This part closes the drive end of a 7.5 kg motor and carries the whole motor on the driven machine. All distances run back from the flange's seating face.

The machine has a bore for a 70 j6 spigot, 2.5 long, and four M6 screws on an 85 circle, at 45° to the vertical. The flange is 105 across. The frame's face is at 30; it has a 111 H7 register more than 3.5 deep, and takes four M5 screws at radius 63, at top, bottom and sides.

A ball bearing, 35 outside and 11 wide, sits from 11 to 22. It brings 426 N across and up to 190 N along, and must stay put in both directions. In front of it a lip seal, 28 outside and 5 wide, runs on the 15 mm shaft.

Windings begin at 32, between radii 33 and 49; stay 3 clear. The motor is hosed down. We need 50,000 a year.

The shield has to line up a spigot, a bearing and a register, so I die-cast it in A380 and turn those faces. The bearing's seat is held within 0.025 mm of the register.

The bearing rests against a 2.5 mm shoulder, which also parts it from the seal. A circlip groove behind it stops it the other way. The hub is 43 mm across, which leaves 4 mm of metal round the bearing and 3 mm round the groove. It ends at 27, clear of the windings.

Eight ribs, 2 mm thick, tie the hub to the outer wall. The M6 threads are blind and 12 mm deep, in bosses behind the flange, so no water gets in along the screws. Between them, pockets 3.5 mm deep thin the 6.5 mm flange to 3 mm, near the thickness of the other walls, so that it casts soundly. Each screw lug stands on two gussets.

The part in FreeCAD (millimetres):

```python
"""Flange shield."""

import math

import FreeCAD as App
import Part
from FreeCAD import Vector

DRAFT, CORE_DRAFT = 1.5, 3
FLANGE_D, SPIGOT_D, SPIGOT_H, BOLT_CIRCLE, BOLT_D, BOLT_DEPTH = 105, 70, 2.5, 85, 6, 12
RECESS_D, RECESS_DEPTH, FLANGE_T = 63, 3, 6.5
POCKET_IN, POCKET_OUT, POCKET_WEB, POCKET_DEPTH = 38, 47, 15, 3.5
FRAME_AT = 30
BARREL_R = 58
LUG_R = 68
LUG_W = 13.5
TIE_R = 63
TIE_HOLE = 5.5
FRONT_REGISTER = 111
REGISTER_L = 3.5
REGISTER_PLAY = 0.02
BAND_AT, FRONT_LUG_T = 22, 8.5
BEARING_D = 35
BEARING_W = 11
SEAL_D = 28
SEAL_W = 5
FRONT_BEARING_AT = 11
HUB_D = 43
HUB_END = 27
CLIP_GROOVE_D = 37
CLIP_GROOVE_W = 1.6
SEAL_LEAD = (0.3, 0.8)
SEAL_STOP_D = 25
FRONT_SEAL_FLOOR = RECESS_DEPTH + SEAL_W + 0.5


def around(shape, count, start=0):
    """Copies of a shape, evenly spaced about Z."""
    return [shape.rotated(Vector(0, 0, 0), Vector(0, 0, 1), start + k * 360 / count) for k in range(count)]


def outline(points, round_at=(), radius=1):
    """A closed wire through the points; those in round_at are rounded."""
    corners = []
    for k, p in enumerate(points):
        if k in round_at:
            a = (points[k - 1] - p).normalize()
            b = (points[(k + 1) % len(points)] - p).normalize()
            half = a.getAngle(b) / 2
            reach = radius / math.tan(half)
            middle = p + (a + b).normalize() * (radius / math.sin(half) - radius)
            corners.append((p + a * reach, middle, p + b * reach))
        else:
            corners.append((p,))
    edges = []
    for k, corner in enumerate(corners):
        if len(corner) == 3:
            edges.append(Part.Arc(*corner).toShape())
        edges.append(Part.LineSegment(corner[-1], corners[(k + 1) % len(corners)][0]).toShape())
    return Part.Wire(edges)


def rectangle(x, y, z, length, width):
    """A level rectangle centred on (x, y, z)."""
    a, b = length / 2, width / 2
    return outline([Vector(x - a, y - b, z), Vector(x + a, y - b, z), Vector(x + a, y + b, z), Vector(x - a, y + b, z)])


def turned(points, round_at=(), radius=1):
    """A body of revolution about Z from (r, z) corners; those in round_at are rounded."""
    section = Part.Face(outline([Vector(r, 0, z) for r, z in points], round_at, radius))
    return section.revolve(Vector(0, 0, 0), Vector(0, 0, 1), 360)


def tapped(d, pitch, depth):
    """The room of a blind thread below z = 0: drilled two pitches deeper, and ending in the drill's point."""
    r, floor = (d - pitch) / 2, -depth - 2 * pitch
    return turned([(0, 0), (d / 2, 0), (d / 2, -depth), (r, -depth), (r, floor), (0, floor - r * math.tan(math.radians(31)))])


def seal_seat(mouth, floor):
    """The (r, z) corners of a seal's bore: lead-in, seat and shoulder."""
    return [(SEAL_D / 2 + SEAL_LEAD[0], mouth), (SEAL_D / 2, mouth + SEAL_LEAD[1]), (SEAL_D / 2, floor), (SEAL_STOP_D / 2, floor)]


def boss_outline(z, r):
    """A slot with ends of radius r, lying along +X behind a bolt hole."""
    x1, x2 = BOLT_CIRCLE / 2, BOLT_CIRCLE / 2 + 4
    return Part.Wire([
        Part.LineSegment(Vector(x1, -r, z), Vector(x2, -r, z)).toShape(),
        Part.Arc(Vector(x2, -r, z), Vector(x2 + r, 0, z), Vector(x2, r, z)).toShape(),
        Part.LineSegment(Vector(x2, r, z), Vector(x1, r, z)).toShape(),
        Part.Arc(Vector(x1, r, z), Vector(x1 - r, 0, z), Vector(x1, -r, z)).toShape(),
    ])


def lug_outline(z, inset=0):
    """A lug of the flange shield, pointing along +X."""
    near, far = BARREL_R - 4, LUG_R
    slope = (9 - LUG_W / 2) / (far - near)
    shift = inset * math.hypot(1, slope)
    y_near = 9 - slope * inset - shift
    y_far = LUG_W / 2 + slope * inset - shift
    return outline([Vector(near + inset, -y_near, z), Vector(far - inset, -y_far, z),
                    Vector(far - inset, y_far, z), Vector(near + inset, y_near, z)], round_at=(1, 2), radius=2 - inset)


def gusset(side):
    """A rib from the face of the lug on +X down to the shield's wall."""
    face = FRAME_AT - FRONT_LUG_T
    return Part.makeLoft([rectangle(58.5, side * 6.2, face + 0.5, 13, 2.2),
                          rectangle(52.5, side * 6.2, face - 8, 1, 1.5)], True, True)


def pocket_outline(z, inset=0):
    """A pocket between two webs, centred on +X, with rounded corners."""
    radius = 1.8
    web_angle = math.radians(22.5)
    to_web = Vector(-math.sin(web_angle), math.cos(web_angle), 0)

    def corner(r, way):
        """Three points of the rounding centred at r, from the web to the arc."""
        angle = web_angle - math.asin((POCKET_WEB / 2 + radius) / r)
        radial = Vector(math.cos(angle), math.sin(angle), 0)
        centre = radial * r + Vector(0, 0, z)
        to_arc = radial * way
        return [centre + d * (radius - inset) for d in (to_web, (to_web + to_arc).normalize(), to_arc)]

    inner, outer = corner(POCKET_IN + radius, -1), corner(POCKET_OUT - radius, 1)
    inner_2, outer_2 = [[Vector(p.x, -p.y, p.z) for p in points] for points in (inner, outer)]
    return Part.Wire([
        Part.LineSegment(inner_2[0], outer_2[0]).toShape(),
        Part.Arc(*outer_2).toShape(),
        Part.Arc(outer_2[2], Vector(POCKET_OUT - inset, 0, z), outer[2]).toShape(),
        Part.Arc(outer[2], outer[1], outer[0]).toShape(),
        Part.LineSegment(outer[0], inner[0]).toShape(),
        Part.Arc(*inner).toShape(),
        Part.Arc(inner[2], Vector(POCKET_IN + inset, 0, z), inner_2[2]).toShape(),
        Part.Arc(inner_2[2], inner_2[1], inner_2[0]).toShape(),
    ])


machined = True

rim, spigot, hub, seat, stop = FLANGE_D / 2, SPIGOT_D / 2, HUB_D / 2, BEARING_D / 2, SEAL_STOP_D / 2
register, nose, groove = (FRONT_REGISTER - REGISTER_PLAY) / 2, FRAME_AT + REGISTER_L, FRONT_BEARING_AT + BEARING_W
shield = turned([(stop, RECESS_DEPTH), (RECESS_D / 2 - 0.5, RECESS_DEPTH), (RECESS_D / 2, -SPIGOT_H), (spigot - 0.4, -SPIGOT_H), (spigot, 0.4 - SPIGOT_H),
                 (spigot, 0), (rim - 0.4, 0), (rim, 0.4), (rim + 2, BAND_AT), (BARREL_R - 0.5, BAND_AT), (BARREL_R, FRAME_AT),
                 (register, FRAME_AT), (register, nose - 0.4), (register - 0.4, nose), (rim, nose), (rim - 0.5, BAND_AT + 3), (rim - 1.5, BAND_AT + 1),
                 (rim - 3, FLANGE_T), (hub + 1, FLANGE_T), (hub, HUB_END), (stop, HUB_END)], round_at=(1, 8, 9, 17, 18), radius=1.2)

# Bosses behind the bolt holes, tied to hub and wall by ribs
spread = 13 * math.tan(math.radians(DRAFT))
boss = Part.makeLoft([boss_outline(BAND_AT - 3, 5), boss_outline(BAND_AT - 16, 5 + spread)], True, True)
shield = shield.multiFuse(around(boss, 4, 45))
spread = 9 * math.tan(math.radians(CORE_DRAFT))
rib = Part.makeLoft([rectangle(35.5, 0, 15, 31, 2), rectangle(35.5, 0, 6, 31 + 2 * spread, 2 + 2 * spread)], True, True)
shield = shield.multiFuse(around(rib, 8))

# Four lugs, each with two gussets
lug = Part.makeLoft([lug_outline(FRAME_AT), lug_outline(FRAME_AT - FRONT_LUG_T, FRONT_LUG_T * math.tan(math.radians(DRAFT)))], True, True)
shield = shield.multiFuse(around(lug, 4))
shield = shield.multiFuse([rib for side in (-1, 1) for rib in around(gusset(side), 4)]).removeSplitter()
tie_hole = Part.makeCone(TIE_HOLE / 2 + 0.25, TIE_HOLE / 2, FRONT_LUG_T, Vector(TIE_R, 0, FRAME_AT - FRONT_LUG_T))
shield = shield.cut(around(tie_hole, 4))

# Eight pockets and four dimples in the flange's face
pocket = Part.makeLoft([pocket_outline(0), pocket_outline(POCKET_DEPTH, POCKET_DEPTH * math.tan(math.radians(8)))], True, True)
shield = shield.cut(around(pocket, 8, 22.5))
dimple = Part.makeCone(2.6, 1.8, 3, Vector(BOLT_CIRCLE / 2, 0, 0))
shield = shield.cut(around(dimple, 4))

if machined:  # seats of the seal and of the fixed bearing, with the circlip's groove
    shield = shield.cut(turned([(0, RECESS_DEPTH), *seal_seat(RECESS_DEPTH, FRONT_SEAL_FLOOR), (0, FRONT_SEAL_FLOOR)]))
    shield = shield.cut(turned([(0, FRONT_BEARING_AT), (seat, FRONT_BEARING_AT), (seat, groove), (CLIP_GROOVE_D / 2, groove), (CLIP_GROOVE_D / 2, groove + CLIP_GROOVE_W),
                                (seat, groove + CLIP_GROOVE_W), (seat, HUB_END - 0.5), (seat + 0.5, HUB_END), (0, HUB_END)]))
    bolt_hole = tapped(BOLT_D, 1, BOLT_DEPTH).rotated(Vector(0, 0, 0), Vector(1, 0, 0), 180)
    shield = shield.cut(around(bolt_hole.translated(Vector(BOLT_CIRCLE / 2, 0, 0)), 4, 45))

result = shield.removeSplitter()
Part.show(result)
```
